At the back of the robot two brass charging strips meet a dock's sprung pins. They need an insulating carrier behind the drum wall. Heights are from the floor, radii from the robot's axis.

The drum is 247 inside and 250 outside, with two openings 85.6 x 16 at 103 and 126, and an 8.8 hole at 158 for an infrared receiver, 8 in diameter with a 12 flange 12 behind its face. Each strip is 0.8 thick, 15 high and 84 wide, follows the drum's outside, and has a leg at each end turned inward. The legs have 3.4 holes, 232 behind the axis, for 2.9 x 9.5 tapping screws from the sides.

The pins press each strip with 20 N, at 42 V. Nothing may show outside but strips and receiver. Keep above 78, where a skirt ends, and outside radius 200. 300 a year.

Curved bars, cross holes and a receiver socket in one piece would need a mould with slides, and 300 a year don't pay for that. I print it in PA12 powder, which insulates and holds tapping screws.

A pad about 3 thick and 82 wide follows the drum's inside from 88 to 170 and is glued there, so nothing shows outside. Less the openings it has about 4,000 mm² of glue; the pins' 40 N is nothing to that.

Two bars, 15 high, stand out through the openings to radius 249, just 0.2 behind the strips, so the pins press brass on solid nylon. Their front corners have a radius of 2 to clear the strips' bends. The bars are hollowed from behind, but 12 stays solid at each end, where the screws bite almost 9 into 2.3 pilot holes. A collar with an 8.2 bore holds the receiver at 158.

CAD program (build123d, mm):

```python
"""Contact holder."""

import math
from build123d import *

PILOT = {2.2: 1.7, 2.9: 2.3, 4.2: 3.3}
GLUE = 0.1


def polar(azimuth, r):
    return (r * math.sin(math.radians(azimuth)), -r * math.cos(math.radians(azimuth)))


def facing(azimuth, r=0, z=0):
    """An upright plane that looks outward at that azimuth; its y points up."""
    return Plane((*polar(azimuth, r), z), x_dir=(*polar(azimuth + 90, 1), 0), z_dir=(*polar(azimuth, 1), 0))


BODY_R = 250
SHEET = 3
INSIDE_R = BODY_R - SHEET
GLUED_R = INSIDE_R - GLUE
SLOT_Z = 270
CONTACT_ZS, CONTACT_W, CONTACT_H, CONTACT_T = (103, 126), 84, 15, 0.8
CONTACT_BEND = 1.5
CONTACT_SCREW_Y = 232
DOCK_EYE_Z, DOCK_EYE_D = 158, 8


def ring(outer, inner, z0, z1):
    with BuildPart() as part:
        with BuildSketch(Plane.XY.offset(z0)):
            Circle(outer)
            if inner:
                Circle(inner, mode=Mode.SUBTRACT)
        extrude(amount=z1 - z0)
    return part.part


def block(x0, x1, y0, y1, z0, z1):
    return Solid.make_box(x1 - x0, y1 - y0, z1 - z0, Plane((x0, y0, z0)))


def discs(*groups):
    """Round holes as one sketch; each group is (diameter, spots)."""
    with BuildSketch() as sketch:
        for d, spots in groups:
            with Locations(*spots):
                Circle(d / 2)
    return sketch.sketch


def prism(plane, outline, depth, taper=0):
    with BuildPart() as part:
        with BuildSketch(plane):
            add(outline)
        extrude(amount=depth, taper=taper)
    return part.part


half, back = CONTACT_W / 2 - CONTACT_T, -CONTACT_SCREW_Y + 7
with BuildPart() as part:
    add(ring(GLUED_R, INSIDE_R - 3, CONTACT_ZS[0] - CONTACT_H, DOCK_EYE_Z + 12) & block(-half, half, -BODY_R, 0, 0, SLOT_Z))
    for z in CONTACT_ZS:
        with BuildSketch(Plane.XY.offset(z)) as bar:
            Circle(BODY_R - CONTACT_T - 0.2)
            with Locations((0, back - 20)):
                Rectangle(2 * half, 40, mode=Mode.INTERSECT)
            fillet(bar.vertices().sort_by(Axis.Y)[:2], CONTACT_BEND + 0.5)
        extrude(amount=CONTACT_H / 2, both=True)
        add(block(-half + 12, half - 12, -INSIDE_R + 5, back, z - 5, z + 5), mode=Mode.SUBTRACT)
        with Locations(Plane.YZ), Locations((-CONTACT_SCREW_Y, z)):
            Cylinder(PILOT[2.9] / 2, 2 * CONTACT_W, mode=Mode.SUBTRACT)
    add(prism(facing(0, 238, DOCK_EYE_Z), discs((14, [(0, 0)])), 7))
    add(prism(facing(0, 238, DOCK_EYE_Z), discs((DOCK_EYE_D + 0.2, [(0, 0)])), 15), mode=Mode.SUBTRACT)

result = part.part
```
